We need the series inductor for a 2 kW matching network at 13.56 MHz: 1.35 to 1.5 uH at up to 40 A rms. It is cooled by a fan that blows along its axis, with air at up to 50 C, and must stay below 150 C.

The axis is level. Two copper conductors, each with an M6 joint, wait for its ends. Their joint faces are square to the axis and 140 mm apart, and the coil's lugs fit between them. Seen from the front, both joints are 42 mm to the left of the axis; the front one is 44 mm below it and the rear one 44 mm above. At the joints, the front conductor stops 32 mm below the axis and the rear one 34 mm above it, so the tube between may stand out past the joint faces. Apart from these ends, keep the winding within 58 mm of the axis, because capacitors lie beyond. An insulating bar inside the coil can carry each turn from below, at the top of the winding. 300 a year.

RF current runs in an 18 um skin, so tube does as well as solid bar and weighs less. I wind 10 × 1 mm annealed copper tube and plate it with 20 um of silver.

Six turns at 42 mm radius over 138 mm give about 1.43 uH. The outside is 47 mm from the axis, 11 mm inside the limit. The 23 mm pitch leaves 13 mm between turns for air and voltage. The tube is about 1.7 m long, some 0.052 ohm. At 40 A that is 83 W, and more once current crowds between turns, so the temperature needs a test.

Each end runs straight for 54 mm and is pressed flat into a lug 2 mm thick and 15 mm wide, with a 6.6 mm hole at 44 mm. The lugs' outer faces are then 140 mm apart. The round tube stands 4 mm further out at each end, but it is flat by 30 mm from the axis, before the conductors begin. No joint is brazed. A 2 mm breather hole through both walls of each leg vents the bore; both its mouths are plugged during plating, and the lug's seam is stopped off, to keep the bath out.

CAD program (build123d, mm):

```python
"""Coil, wound right-handed. Its axis is Z, with the middle of the front lug at z = 0.
Y is up and X points left, seen from the front; so AFT means up where the legs are placed, and FORE down.
Each leg is drawn along a Z of its own; there AFT, the way of its holes, lies along the coil's axis."""

from math import pi
from build123d import *

EAST = (1, 0, 0)
AFT = (0, 1, 0)
FORE = (0, -1, 0)
CUT = Mode.SUBTRACT
CLEAR = {2: 2.4, 2.5: 2.9, 3: 3.4, 4: 4.5, 5: 5.5, 6: 6.6}
LOAD_CAP = (73, 140)
TUBE_D, TUBE_WALL, COIL_R, COIL_TURNS, COIL_LEG, LUG_L, LUG_END = 10, 1, 42, 6, 54, 24, 10  # 1.45 uH with its leads
COIL_L = LOAD_CAP[1] - 2 * TUBE_WALL
COIL_PITCH, BREATHER_D, BREATHER_AT = COIL_L / COIL_TURNS, 2, 14
LUG_REACH = COIL_LEG - LUG_END


def sites(way, points):
    """Places whose z axis points the given way."""
    return [Plane(p, (0, way[0], 0) if way[0] else EAST, way).location for p in points]


def site(way, *point):
    return sites(way, [point])[0]


def disc(d, z0, z1, mode=Mode.ADD):
    with Locations((0, 0, (z0 + z1) / 2)):
        Cylinder(d / 2, abs(z1 - z0), mode=mode)


def cross_hole(d, z, way=EAST):
    with Locations(site(way, 0, 0, z)):
        Hole(d / 2)


def copies(piece, places):
    return [p * piece for p in places]


lug_t, lug_w = 2 * TUBE_WALL, pi * (TUBE_D - TUBE_WALL) / 2 + TUBE_WALL
neck, straight = COIL_LEG - LUG_L, COIL_LEG - LUG_L - 1.2 * TUBE_D
start = Plane((COIL_R, 0, 0), EAST, FORE)
with BuildPart() as leg:
    disc(TUBE_D, 0, straight)
    disc(TUBE_D - lug_t, 0, straight, CUT)
    for wall, mode in ((0, Mode.ADD), (lug_t, CUT)):
        with BuildSketch(Plane.XY.offset(straight)):
            SlotOverall(TUBE_D - wall - 0.05, TUBE_D - wall - 0.2)
        with BuildSketch(Plane.XY.offset(neck)):
            SlotOverall(lug_w - wall, max(lug_t - wall, 0.2))
        loft(mode=mode)
    with BuildSketch(Plane.XY.offset(neck)):
        SlotOverall(lug_w, lug_t)
    extrude(amount=LUG_L)
    cross_hole(CLEAR[6], LUG_REACH, AFT)
    cross_hole(BREATHER_D, BREATHER_AT, AFT)  # plugged for plating, and the lug's seam stopped off, so that no bath gets in
with BuildPart() as coil:
    with BuildLine():
        Helix(COIL_PITCH, COIL_L, COIL_R)
    with BuildSketch(start):
        Circle(TUBE_D / 2)
        Circle(TUBE_D / 2 - TUBE_WALL, mode=CUT)
    sweep(is_frenet=True)
legs = copies(leg.part, [start.location, site(AFT, COIL_R, 0, COIL_L)])

result = coil.part.fuse(*legs, tol=0.001)
```
